Both legs of a 230 g walking robot, which at times stands on one. Datum: middle of the body's underside, x left, y rear, z up.

- Body: flat 2 mm floor; four 2 × 8 tapping screws come down at x ±21, y 1 and 17. Wire slot 32 × 3.6 at y −0.6.
- Ankles: turn 140° about fore-and-aft axes at x ±25, z −33.9. Brackets lie between y −14.6 and 22 and sweep 27 mm on their upper inner side. A 6 mm pivot reaches forward to y −18.6.
- Skid bars pass fore and aft under the legs; fully swung, their nearest corner is 14.5 inward and 4.2 above the axis.
- Rolling, a lug of radius 2 at x ±29.3, z −10.4, y −14.6 to −17.6 must rest here with 1 N.
- Rear plate: face at y 22.5, takes the ankle torque. Pegs 3 × 3 at x ±12, z −3; two 2 × 10 tapping screws at x ±3.8, z −9, through 3.4 mm.

200 a year.

The ankles need a bearing in front and open access from behind, so this piece is a deck with one front plate hanging from it. The plate is 2.4 mm thick. Each leg tapers to a round boss, 12.6 mm across, on the ankle axis. The arch between them keeps about 3 mm from the swung skid bars, and the straight outer edge is where the lug comes to rest.

A blind seat for the pivot, 6.6 mm wide and 4 deep, is longer than the plate is thick. The boss therefore stands 3 mm proud, and 1.4 mm closes the seat's end.

The deck is 2 mm thick. Two ribs, a rear beam and the screw bosses go down to z −6, and a block in the middle of the beam takes the rear plate's screws. All of them clear the brackets' 27 mm sweep. The wire slot's lower edge is bevelled for the leads.

It is PLA, printed deck down with 40 % infill. Only the two bosses need support.

The model, in CadQuery:

```python
"""Legs."""

import math
import cadquery as cq

ANKLE_X, ANKLE_Z = 25, 18.5  # the ankle axes run fore and aft
PLAY = 0.2
RUN_PLAY = 0.3
LEAD_IN = 0.4
PILOT = 1.6
SCREW_L = 8
FLOOR = 2
BASE_Z = 52.4
DECK_SCREWS = [(x, y) for x in (-21, 21) for y in (1, 17)]
CABLE_SLOT, CABLE_Y = (32, 3.6), -0.6  # through floor and deck; a servo plug passes it
LEG_FRONT = -17.4
LEG_T = 2.4
LEG_BACK = 22.5
BOSS_D, BOSS_H, BOSS_EDGE, PIVOT_D, PIVOT_L = 12.6, 3, 1, 6, 4
ARCH_X, ARCH_Z, WAIST_X, WAIST_Z = 3, 38.6, 26.7, 45
DECK_X, DECK_T = 28, 2
RIB_X, RIB_W, RIB_H, BEAM_L, KNEE_X = DECK_SCREWS[-1][0], 3, 6, 8, 14  # ribs, rear beam and front fillet under the deck
KEEL_X, KEEL_Z = 7.5, 40  # the block that takes the back plate's screws
BACK_SCREW_X, BACK_SCREW_Z, PEG_X, PEG_Z, PEG_D = 3.8, 43.4, 12, 49.4, 3
SIDES = (1, -1)


def block(xs, ys, zs):
    """A box between two x, two y and two z."""
    corner = tuple(min(v) for v in (xs, ys, zs))
    size = [max(v) - min(v) for v in (xs, ys, zs)]
    return cq.Workplane("XY").box(*size, centered=False).translate(corner)


def boss_touch(x, z, turn):
    """The point where a leg's edge, coming from x, z, touches the round boss."""
    dx, dz = x - ANKLE_X, z - ANKLE_Z
    angle = math.atan2(dz, dx) + turn * math.acos(BOSS_D / 2 / math.hypot(dx, dz))
    return ANKLE_X + math.cos(angle) * BOSS_D / 2, ANKLE_Z + math.sin(angle) * BOSS_D / 2


def facing_back(y):
    """A workplane at y with z and x as its axes; its holes run forward."""
    return cq.Workplane("ZX", origin=(0, y, 0))


axes = [(s * ANKLE_X, ANKLE_Z - BASE_Z) for s in SIDES]
inner = LEG_FRONT + LEG_T

# both legs and the arch between them
legs = (
    cq.Workplane("XZ", origin=(0, inner, -BASE_Z))
    .moveTo(0, ARCH_Z)
    .lineTo(ARCH_X, ARCH_Z)
    .lineTo(*boss_touch(ARCH_X, ARCH_Z, 1))
    .threePointArc((ANKLE_X, ANKLE_Z - BOSS_D / 2), boss_touch(WAIST_X, WAIST_Z, -1))
    .lineTo(WAIST_X, WAIST_Z)
    .lineTo(DECK_X, BASE_Z - DECK_T)
    .lineTo(DECK_X, BASE_Z)
    .lineTo(0, BASE_Z)
    .close()
    .extrude(LEG_T)
    .mirror("YZ", union=True)
)
bosses = (
    cq.Workplane("XZ", origin=(0, LEG_FRONT, 0))
    .pushPoints(axes)
    .circle(BOSS_D / 2)
    .extrude(BOSS_H)
)
legs = legs.union(bosses).edges("<Y").fillet(BOSS_EDGE)

# the deck under the base, with its ribs, rear beam and screw bosses
legs = legs.union(block((-DECK_X, DECK_X), (inner, LEG_BACK), (-DECK_T, 0)))
for s in SIDES:
    legs = legs.union(block((s * RIB_X - RIB_W / 2, s * RIB_X + RIB_W / 2), (inner, LEG_BACK), (-RIB_H, 0)))
legs = legs.union(block((-RIB_X, RIB_X), (LEG_BACK - BEAM_L, LEG_BACK), (-RIB_H, 0)))
legs = legs.union(block((-KEEL_X, KEEL_X), (LEG_BACK - BEAM_L, LEG_BACK), (KEEL_Z - BASE_Z, 0)))
knee = (
    cq.Workplane("YZ")
    .polyline([(inner, -DECK_T), (inner, -RIB_H), (inner + RIB_H - DECK_T, -DECK_T)])
    .close()
    .extrude(KNEE_X, both=True)
)
screw_bosses = cq.Workplane("XY").pushPoints(DECK_SCREWS).circle(2.6).extrude(-(SCREW_L - FLOOR))
legs = (
    legs.union(knee)
    .union(screw_bosses)
    .copyWorkplane(cq.Workplane("XY"))
    .pushPoints(DECK_SCREWS)
    .cskHole(PILOT, PILOT + 2 * LEAD_IN, 90, SCREW_L)
)

slot = cq.Workplane("XY", origin=(0, CABLE_Y, 0)).slot2D(*CABLE_SLOT).extrude(-DECK_T)
slot_edge = (  # the slot's edge is broken for the leads
    cq.Workplane("XY", origin=(0, CABLE_Y, -DECK_T))
    .slot2D(*(size + DECK_T for size in CABLE_SLOT))
    .extrude(DECK_T / 2, taper=45)
)
legs = legs.cut(slot).cut(slot_edge)

legs = (  # blind seats for the ankles' pivots
    legs.copyWorkplane(facing_back(inner))
    .pushPoints([(z, x) for x, z in axes])
    .cskHole(PIVOT_D + 2 * RUN_PLAY, PIVOT_D + 2 * (RUN_PLAY + LEAD_IN), 90, PIVOT_L)
)
legs = (
    legs.copyWorkplane(facing_back(LEG_BACK))
    .pushPoints([(BACK_SCREW_Z - BASE_Z, s * BACK_SCREW_X) for s in SIDES])
    .cskHole(PILOT, PILOT + 2 * LEAD_IN, 90, BEAM_L)
)
legs = (
    legs.copyWorkplane(facing_back(LEG_BACK))
    .pushPoints([(PEG_Z - BASE_Z, s * PEG_X) for s in SIDES])
    .cskHole(PEG_D + 2 * PLAY, PEG_D + 2 * (PLAY + LEAD_IN), 90, PEG_D + 0.5)
)

result = legs
```
